Mains enters a desktop 3D printer at the rear. This cover shuts in the inlet's connections and the power supply's live terminals.

Datum: x from the supply's centreline, y outward from its mounting plate, z from the floor.

- Supply 115 wide, 30 deep, lower end at z = 135; terminals up to z = 150.
- Inlet: cut-out 47 × 27.5 mm, two M3 screws 40 apart across its short side. It reaches 20 mm inside, and its push-on connectors 19 mm more; wires must bend behind them.
- 24 V leads leave downward at x = 44, y = 36 through a 14 mm grommet.
- Plate holes for M5 at x, z = (−48, 121) and (22, 87.5). Tapped M5 angles, 20 × 20 × 4, are in stock.
- Frame parts limit x to 64 and z to 72 at the lowest.
- No live part within reach without tools; the cover needs its own earth point.
- 20 a year.

The cover has to be tough, earthed and removable only with tools: 1.5 mm steel, laser cut and bent four times into a shallow box, then powder coated.

The inlet sets the depth. Body and connectors take 39 mm, and 55 mm overall leaves 16 mm for the wires to turn. The width is 119 mm, so the sides pass the 115 mm supply with 0.5 mm each.

The cover runs from z = 76 to 158 and so laps the terminals by 8 mm. Its roof stops 0.5 mm short of the supply's face, while the sides go on to the plate.

The inlet sits in the rear face. The floor has the 14 mm hole for the grommet. A 4.5 mm hole in the rear face takes an M4 earth stud, and its seat is masked from the powder.

Two stock angles inside join the cover to the plate, one at the left side and one on the floor, each reached by an M5 screw from outside.

CAD program (build123d, mm):

```python
"""Mains cover."""

from functools import cache
from build123d import *

CLEAR = {2: 2.4, 2.5: 2.9, 3: 3.4, 4: 4.5, 5: 5.5}  # clearance holes; tapped holes are drawn at their major diameter
PANEL_T = 1.5  # box and covers
BEND_R = 1.5
SEAM = 0.3  # gap between neighbouring panels
ANGLE_HOLE = 10
SUPPLY = (115, 30, 215)
SUPPLY_AT = (346, 242.5)
MAINS_W, MAINS_D, MAINS_Z, MAINS_GAP = 119, 55, (76, 158), 0.5  # it laps the supply's terminals by 8
MAINS_ANGLES = (121, 368)  # height of the left angle, x of the lower one
INLET_AT, INLET_CUT, INLET_HOLES = (335, 106), (47, 27.5), 40
OUTLET_AT, OUTLET_D, EARTH_AT = (390, 36), 14, (386, 122)  # the outlet lies in the cover's floor, 36 behind the plate
ADD = Mode.ADD
CUT = Mode.SUBTRACT
X, Y, Z = Vector(1, 0, 0), Vector(0, 1, 0), Vector(0, 0, 1)
SKETCH_PLANES = {"x": (Plane.YZ, X), "y": (Plane.XZ, Y), "z": (Plane.XY, Z)}


def about(size, middle=0):
    return middle - size / 2, middle + size / 2


def block(x, y, z, mode=ADD):
    with Locations((x[0], y[0], z[0])):
        Box(x[1] - x[0], y[1] - y[0], z[1] - z[0], align=Align.MIN, mode=mode)


def outline(points):
    """A sketch through points (a, b), or (a, b, corner radius)."""
    with BuildSketch() as sketch:
        Polygon(*[p[:2] for p in points], align=None)
        for a, b, radius in (p for p in points if len(p) == 3):
            fillet(sketch.vertices().sort_by_distance((a, b, 0))[0], radius)
    return sketch.sketch


def oblong(a, b, radius=0):
    """The points of a rectangle that spans a and b."""
    return [(u, v, radius) if radius else (u, v) for u, v in ((a[0], b[0]), (a[1], b[0]), (a[1], b[1]), (a[0], b[1]))]


def prism(sketch, axis, span, mode=ADD):
    """Extrudes a sketch, or an outline's points, over a span of the axis. Along x it is drawn in (y, z), along y in (x, z)."""
    plane, way = SKETCH_PLANES[axis]
    drawn = outline(sketch) if isinstance(sketch, list) else sketch
    extrude(Pos(way * span[0]) * (plane * drawn), amount=span[1] - span[0], dir=way, mode=mode)


def rounds(d, axis, span, points=((0, 0),), mode=ADD):
    with BuildSketch() as circles:
        with Locations(*points):
            Circle(d / 2)
    prism(circles.sketch, axis, span, mode)


def holes(d, axis, span, points=((0, 0),)):
    rounds(d, axis, span, points, CUT)


def bent(leg_a, leg_b, t):
    """The section of sheet that is bent square, with its outer corner at the origin; a leg's sign gives its way."""
    a, b = t * leg_a / abs(leg_a), t * leg_b / abs(leg_b)
    return [(0, 0, BEND_R + t), (leg_a, 0), (leg_a, b), (a, b, BEND_R), (a, leg_b), (0, leg_b)]


def shifted(points, a, b):
    return [(p[0] + a, p[1] + b, *p[2:]) for p in points]


def on_supply(points):
    return shifted(points, -SUPPLY_AT[0], 0)


@cache
def make_mains_cover():
    """Shuts in the inlet and the supply's terminals."""
    t, r, side, (low, high) = PANEL_T, BEND_R, MAINS_W / 2, MAINS_Z
    back, relief = (MAINS_D - t, MAINS_D), t + r + 0.5
    with BuildPart() as cover:
        prism([(-side, SEAM), (-side + t, SEAM), (-side + t, back[0], r), (side - t, back[0], r), (side - t, SEAM), (side, SEAM), (side, MAINS_D, r + t), (-side, MAINS_D, r + t)], "z", (low + relief, high - relief))
        for x in ((-side, t - side), (side - t, side)):
            block(x, (SEAM, MAINS_D - relief), MAINS_Z)
        for z, up, edge in ((low, 1, SEAM), (high, -1, SUPPLY[1] + MAINS_GAP)):
            prism(shifted(bent(edge - MAINS_D, 8 * up, t), MAINS_D, z), "x", about(MAINS_W - 2 * relief))
            block(about(MAINS_W - 2 * (t + MAINS_GAP)), (edge, MAINS_D - relief), sorted((z, z + up * t)))
        prism(on_supply(oblong(about(INLET_CUT[0], INLET_AT[0]), about(INLET_CUT[1], INLET_AT[1]), 1)), "y", back, CUT)
        holes(CLEAR[3], "y", back, on_supply([(INLET_AT[0], z) for z in about(INLET_HOLES, INLET_AT[1])]))
        holes(OUTLET_D, "z", (low, low + t), on_supply([OUTLET_AT]))
        holes(CLEAR[4], "y", back, on_supply([EARTH_AT]))
        holes(CLEAR[5], "x", (-side, -side + t), [(ANGLE_HOLE, MAINS_ANGLES[0])])
        holes(CLEAR[5], "z", (low, low + t), on_supply([(MAINS_ANGLES[1], ANGLE_HOLE)]))
    return cover.part


result = make_mains_cover()
```
